Job: hold four quadcopter arms down on a belly plate and carry the electronics above. The arms are 6 mm thick and 10 mm wide at the root.

Datum is the craft's centre, x toward the tail. Each arm has an outer M3 screw 31.5 mm out and an inner M3 screw 12 mm out, at 40.5 degrees either side of the nose and 45 degrees either side of the tail. The outer screws pass on into 5 mm posts standing on this part. The inner ones end here and are turned from below, while nobody can reach a nut on top. Four M3 screws for the electronics pass through at (±15.25, ±15.25).

A 20 mm battery strap crosses over the part from side to side at the centre. Each motor's three wires cross over the part above the end of their arm's clamped root. The lowest circuit board is 6 mm above it.

A hard landing presses an arm up against it beside an outer screw with about 820 N. Make 300 a year, as light as that load allows.

Everything this part meets is flat, so it is a 2 mm plate, routed from 7075-T6 sheet and anodised. The landing load passes almost straight from arm to post foot, so the plate is mostly squeezed there.

Four ears, 10.6 mm wide, follow the arms out to 39.5 mm. That is 8 mm past the outer screws, which steadies each arm beyond its bolt. Between the ears the sides draw in to a waist 37 mm across. Its corners are 21 mm apart and rounded to 7 mm, so the strap finds its place. Square edges would chafe the strap and the motor wires that cross the ears, so all outer edges are rounded to 0.5 mm before anodising.

Outer and electronics screws get 3.2 mm clearance holes. The four inner holes are reamed to 4.2 mm for press nuts, so the screws can be driven from below with nothing to hold above. The nuts are hardened stainless ones, made for sheet up to 90 HRB. 7075-T6 has about 87, and common steel ones, made for up to 80, may not bite and would then turn with the screw. A 14 mm hole in the middle, where no screw bears, saves weight.

The part in build123d (millimetres):

```python
"""Clamp plate."""

import math
from build123d import *

FRONT_REACH, FRONT_ANGLE = 111, 40.5  # centre to motor axis, and the arm's angle to the centre line
REAR_REACH, REAR_ANGLE = 119, 45
PLATE_T = 2
CENTRE_HOLE = 14
M3_CLEAR = 3.2
POST_RADIUS, INNER_RADIUS = 31.5, 12  # posts and inner arm screws, along each arm
STACK = 30.5  # standard flight controller square
EAR_END, EAR_W, EAR_R = 39.5, 10.6, 2  # the ears' reach, width and corner radius
WAIST_SIDE, WAIST_END, WAIST_R = (10.5, 18.5), (19, 7), 7  # the waist seats a 20 mm battery strap
EDGE_R = 0.5  # spares the strap and the motor wires
CLINCH_HOLE = 4.2  # for hardened stainless press nuts


def polar(r, angle):
    return r * math.cos(math.radians(angle)), r * math.sin(math.radians(angle))


ARMS = [(FRONT_REACH, 180 + FRONT_ANGLE), (FRONT_REACH, 180 - FRONT_ANGLE), (REAR_REACH, REAR_ANGLE), (REAR_REACH, -REAR_ANGLE)]
POSTS = [polar(POST_RADIUS, a) for _, a in ARMS]
INNER_SCREWS = [polar(INNER_RADIUS, a) for _, a in ARMS]
STACK_HOLES = [(i * STACK / 2, j * STACK / 2) for i, j in ((-1, -1), (-1, 1), (1, 1), (1, -1))]


def outline(corners):
    """A face through corners (x, y) or (x, y, radius)."""
    with BuildSketch() as s:
        with BuildLine():
            FilletPolyline(*[c[:2] for c in corners], radius=[c[2] if len(c) > 2 else 0 for c in corners], close=True)
        make_face()
    face = s.face()
    return face if face.normal_at().Z > 0 else -face


def both_sides(half):
    """Corners of the +y half, front to back, and their mirror images."""
    return half + [(c[0], -c[1], *c[2:]) for c in reversed(half) if c[1]]


def on_arm(angle, along, across):
    (x, y), (u, v) = polar(along, angle), polar(across, angle + 90)
    return x + u, y + v


inner_hole = CLINCH_HOLE

ear = lambda angle: [(*on_arm(angle, EAR_END, side * EAR_W / 2), EAR_R) for side in (1, -1)]
half = [(-WAIST_END[0], WAIST_END[1], WAIST_R), *ear(180 - FRONT_ANGLE), (-WAIST_SIDE[0], WAIST_SIDE[1], WAIST_R),
        (*WAIST_SIDE, WAIST_R), *ear(REAR_ANGLE), (*WAIST_END, WAIST_R)]
with BuildPart() as p:
    extrude(outline(both_sides(half)), PLATE_T)
    fillet(p.edges().group_by(Axis.Z)[0] + p.edges().group_by(Axis.Z)[-1], EDGE_R)
    with Locations(*POSTS, *STACK_HOLES):
        Hole(M3_CLEAR / 2)
    with Locations(*INNER_SCREWS):
        Hole(inner_hole / 2)
    Hole(CENTRE_HOLE / 2)

result = p.part
```
